At each of the two rotary joints of a fire monitor, 600 a year in all, this piece ends a welded 60 × 3.2 mm water tube and bolts it to the joint's housing. From the housing's 106 mm end face, a 75 mm bore holds a 7 mm high rotary seal whose bottom lies 14 mm deep and which must be kept in with 0.2 mm play, a 79 mm pocket 3.2 mm deep holds a 75 × 2.5 O-ring, the turning spigot (65 mm outside, 60 mm bore) ends 4 mm deep, the tube's end stands 8 mm above, and five M5 threads at 30°, 90°, 150°, 210° and 330° and a 5 mm dowel at 270° lie on 44 mm radius. The tube bends away over the dowel; the joint sees water at 1.6 MPa on test, and 0.8 MPa with a 215 N m bending moment at work.

Turned 304 welds to the tube and stands the water. The tube's socket is cut first, then pilot and face.

The pilot is 74.94 mm and reaches 6.8 mm into the housing. That leaves 7.2 mm for the seal, and the pilot's side is the inner wall for the O-ring. Its 66 mm bore clears the spigot by 0.5 mm all round. Beyond the spigot's tip the waterway tapers from 60 to 53.6 mm, the tube's own bore, without a step.

A 68 mm hub holds a 60.8 mm socket: 4 mm of straight fit and a 2 mm weld bevel. The 10 mm flange has counterbores 5 mm deep, so the screw heads sink in.

At work, pressure and bending load a screw with about 4 × 215 / (5 × 0.088) + 3,900 / 5 ≈ 2.7 kN, or 190 MPa on an M5, and somewhat more next to the place that has no screw. No driver reaches under the bend, so the sixth place takes only the dowel, which fixes the angle.

CAD program (FreeCAD, mm):

```python
"""Loop flange. The housing's end face lies at z = 100; the pilot reaches down from it, and the tube leaves upward."""

import math
import FreeCAD as App
import Part
from FreeCAD import Vector

TUBE_D = 60
TUBE_WALL = 3.2
WATERWAY = TUBE_D - 2 * TUBE_WALL
SOCKET_D, SOCKET_L, WELD_BEVEL = TUBE_D + 0.8, 4, 2  # weld sockets hold straight tube only, its ends sized round after bending
RETURN_TAIL = SOCKET_L + WELD_BEVEL
RIM_D = 106
HOUSING_TOP = 100
SEAL_ID = 65
SEAL_OD = 75
SEAL_Z = 86
SEAL_GROOVE = 7.2
SPIGOT_BORE = 60
SPIGOT_TIP = 96
FLANGE_FACE, HUB_D, HUB_TOP = 110, 68, 114
SOCKET_Z = HUB_TOP - RETURN_TAIL
RIM_SCREW_R, RIM_SCREW_TURN, RIM_COUNTERBORE = 44, 30, 5
DOWEL_TURN = 270
DOWEL_D = 5
CLEAR = {3: 3.4, 4: 4.5, 5: 5.5, 6: 6.6, 8: 8.4}


def polar(r, angle):
    return r * math.cos(math.radians(angle)), r * math.sin(math.radians(angle))


def half_section(outside, inside):
    """Half section of a turned piece. Corners rise in z: (diameter, z), with a chamfer."""
    corners = outside + inside[::-1]
    places = [Vector(d / 2, 0, z) for d, z, *_ in corners]
    points = []
    for i, (d, z, *edge) in enumerate(corners):
        corner = places[i]
        if edge:
            for neighbour in (places[i - 1], places[(i + 1) % len(places)]):
                points.append(corner + (neighbour - corner).normalize() * edge[0])
        else:
            points.append(corner)
    return Part.Face(Part.makePolygon(points + points[:1]))


def bore(x, y, d, depth):
    return Part.makeCylinder(d / 2, depth, Vector(x, y, FLANGE_FACE - depth))


RIM_SCREWS = [polar(RIM_SCREW_R, turn) for turn in range(RIM_SCREW_TURN, 360, 60) if turn != DOWEL_TURN]
RIM_DOWEL = polar(RIM_SCREW_R, DOWEL_TURN)
PILOT_END = SEAL_Z + SEAL_GROOVE
LOOP_FLANGE_OUTSIDE = [(SEAL_OD - 0.06, PILOT_END, 0.8), (SEAL_OD - 0.06, HOUSING_TOP), (RIM_D, HOUSING_TOP, 0.5), (RIM_D, FLANGE_FACE, 1), (HUB_D, FLANGE_FACE), (HUB_D, HUB_TOP, 1)]
LOOP_FLANGE_INSIDE = [(SEAL_ID + 1, PILOT_END, 0.3), (SEAL_ID + 1, SPIGOT_TIP + 1), (SPIGOT_BORE, SPIGOT_TIP + 1), (WATERWAY, SOCKET_Z - 4), (WATERWAY, SOCKET_Z), (SOCKET_D, SOCKET_Z), (SOCKET_D, HUB_TOP, WELD_BEVEL)]

flange = half_section(LOOP_FLANGE_OUTSIDE, LOOP_FLANGE_INSIDE).revolve(Vector(0, 0, 0), Vector(0, 0, 1), 360)
for x, y in RIM_SCREWS:
    flange = flange.cut(bore(x, y, CLEAR[5], FLANGE_FACE - HOUSING_TOP))
    flange = flange.cut(bore(x, y, 10, RIM_COUNTERBORE))
flange = flange.cut(bore(*RIM_DOWEL, DOWEL_D + 0.1, FLANGE_FACE - HOUSING_TOP))

result = flange
Part.show(result)
```
